Two perforated screens lie end to end under a shredder's rotor, in a door 1.35 m wide. Between the door's ends they need support from outside, and the chips that come through must fall freely.

Measured from the rotor's axis:
- The screens' outside radius is 161, from about 4° to 118° in front of straight down.
- Their holes lie in fields 200 wide at a pitch of 224. Supports go on the blank strips between fields, and at the middle, where the two screens meet with a gap of 1.
- The door's front skin has its inner face 312 in front.
- A bar runs along the door's lower rear edge. Its front face leans 4° and passes 13 in front at 181 below, and 9 in front at 243 below.
- The screens end in lips that stand out to radius 190. The upper lip's underside passes 143 in front at 97 above, and 157 in front at 107 above. The lower lip lies behind the bar.
- Scrap jammed under the knives can put the whole cutting force, 22 kN, on one support.
- Colours change twice a shift.

Five to a door, 200 a year.

A support that lets chips past has to be narrow across the door and deep behind the screen. That is a plate on edge: S355, 12 thick, laser-cut in one outline and welded between skin and bar.

The blank strips are 24 wide, so 12 stays about 6 clear of the holes on each side. At the middle one rib carries both screens, and less the 1 mm gap each has 5.5 of seat. Between ribs 212 stays open.

The inner edge follows the screens at radius 161, over about 115°. In front the rib meets the skin over a height of 220. At the rear it meets the bar over only 38, its smallest joint: with the whole 22 kN there, 22,000/(12 × 38) is 48 MPa in shear.

The upper edge is only 12 wide, so few chips of the old colour can lie on it, and a brush reaches both sides.

The part in CadQuery (millimetres):

```python
"""Door rib."""

import cadquery as cq


def yz(place, y=0, z=0):
    point = (place * cq.Location((0, y, z))).toTuple()[0]
    return point[1], point[2]


SCREEN_R, SCREEN_T, SCREEN_LIP, SCREEN_ARC, SCREEN_END = 155, 6, 190, 130, 4
DOOR_RIB_T = 12
DOOR_T = 8
DOOR_FRONT = -320
# each lip points down its z
LOWER_LIP = cq.Location((0, 0, 0), (1, 0, 0), SCREEN_END)
UPPER_LIP = cq.Location((0, 0, 0), (1, 0, 0), SCREEN_END - SCREEN_ARC)

seat = SCREEN_R + SCREEN_T
inside = DOOR_FRONT + DOOR_T

# A side outline from the screen's upper lip round to its lower one, hollowed to carry the screen.
corners = [
    (0, 0),
    yz(UPPER_LIP, SCREEN_T + 14, 4 - seat),
    yz(UPPER_LIP, SCREEN_T, -seat - 12),
    yz(UPPER_LIP, SCREEN_T, 2 - SCREEN_LIP),
    (-190, 70),
    (inside, 70),
    (inside, -150),
    (-60, -218),
    yz(LOWER_LIP, -SCREEN_T - 20, -218),
    yz(LOWER_LIP, -SCREEN_T - 20, -150),
]

screen = cq.Workplane("YZ").circle(seat).extrude(DOOR_RIB_T, both=True)

result = (
    cq.Workplane("YZ")
    .polyline(corners)
    .close()
    .extrude(DOOR_RIB_T / 2, both=True)
    .cut(screen)
)
```
